- 360,000 a year: one lamination of the 60 mm stator stack in an eight-pole, three-phase servo motor.
- The stack sits in an aluminium housing bored to 104.0 mm, which is heated and shrunk over it. The grip should last beyond 110 °C at nominal sizes.
- As a safeguard, a 4 mm pin in the housing reaches in to 50.1 mm from the axis, at one place.
- Inside turns a rotor 71 mm across, at up to 4,000 rpm.
- Winding: twelve coils, each spanning three slots, one coil side to a slot. A side is 38 turns of 0.95 mm wire inside 0.25 mm insulation, and is drawn in from the bore.
- Torque: 3.3 N m continuous, 11 N m peak. No fan, so losses matter.

Twelve coils with one side to a slot need 24 slots. At 4,000 rpm the field alternates at 267 Hz, so the sheet is thin: 0.5 mm M400-50A with an insulating coat. The quantity pays for a progressive die.

The bore is 72 mm, which leaves an air gap of 0.5 mm. Teeth are 4 mm wide with parallel sides, so none has a narrow neck. Each slot has about 70 mm² for 27 mm² of copper; its 2 mm mouth lets the wires in one by one.

The yoke behind the slots is 5.1 mm. It carries half a pole's flux, which brings it to about three quarters of the density in the teeth.

The outside is 104.16 mm. That 0.16 mm of interference lasts for 135 K of heating. The pin's notch is 4.2 mm wide and lies behind a tooth, where the yoke can best spare the metal.

The part in build123d (millimetres):

```python
"""Stator sheet."""

from math import cos, pi, tan
from build123d import *

STATOR_SEAT_D = 104
SHEET_T = 0.5
SHEET_D, STATOR_BORE = STATOR_SEAT_D + 0.16, 72  # shrink fit
STATOR_PIN_D = 4
PIN_NOTCH_W, PIN_NOTCH_FLOOR, PIN_NOTCH_R = STATOR_PIN_D + 0.2, 50.1, 0.3  # behind a tooth; the shrinking fixture clocks the stack by it
SLOTS, TOOTH_W, SLOT_MOUTH, SLOT_FROM, SLOT_TO, SLOT_R = 24, 4, 2, 37, 47, 0.5


def outline(points, plane=Plane.XY):
    """A closed outline; a third number rounds that corner."""
    with BuildSketch(plane) as shape:
        with BuildLine():
            Polyline([p[:2] for p in points], close=True)
        make_face()
        for p in points:
            if len(p) > 2:
                fillet(shape.vertices().sort_by_distance((p[0], p[1], 0))[0], p[2])
    return shape.sketch


def slot_side(r, inset=0):
    """Half the width of a slot between parallel teeth."""
    return r * tan(pi / SLOTS) - (TOOTH_W / 2 + inset) / cos(pi / SLOTS)


SLOT_HALF = [(STATOR_BORE / 2 - 1, SLOT_MOUTH / 2), (SLOT_FROM, SLOT_MOUTH / 2), (SLOT_FROM, slot_side(SLOT_FROM), SLOT_R), (SLOT_TO, slot_side(SLOT_TO), 1)]
SLOT = [(p[0], -p[1], *p[2:]) for p in SLOT_HALF] + SLOT_HALF[::-1]
SLOT_START = 180 / SLOTS
PIN_NOTCH = [(x, side * PIN_NOTCH_W / 2, PIN_NOTCH_R) for x, side in ((PIN_NOTCH_FLOOR, -1), (SHEET_D / 2 + 1, -1), (SHEET_D / 2 + 1, 1), (PIN_NOTCH_FLOOR, 1))]

with BuildPart() as sheet:
    with BuildSketch():
        Circle(SHEET_D / 2)
        Circle(STATOR_BORE / 2, mode=Mode.SUBTRACT)
        with PolarLocations(0, SLOTS, SLOT_START):
            add(outline(SLOT), mode=Mode.SUBTRACT)
        add(outline(PIN_NOTCH), mode=Mode.SUBTRACT)
    extrude(amount=SHEET_T)

result = sheet.part
```
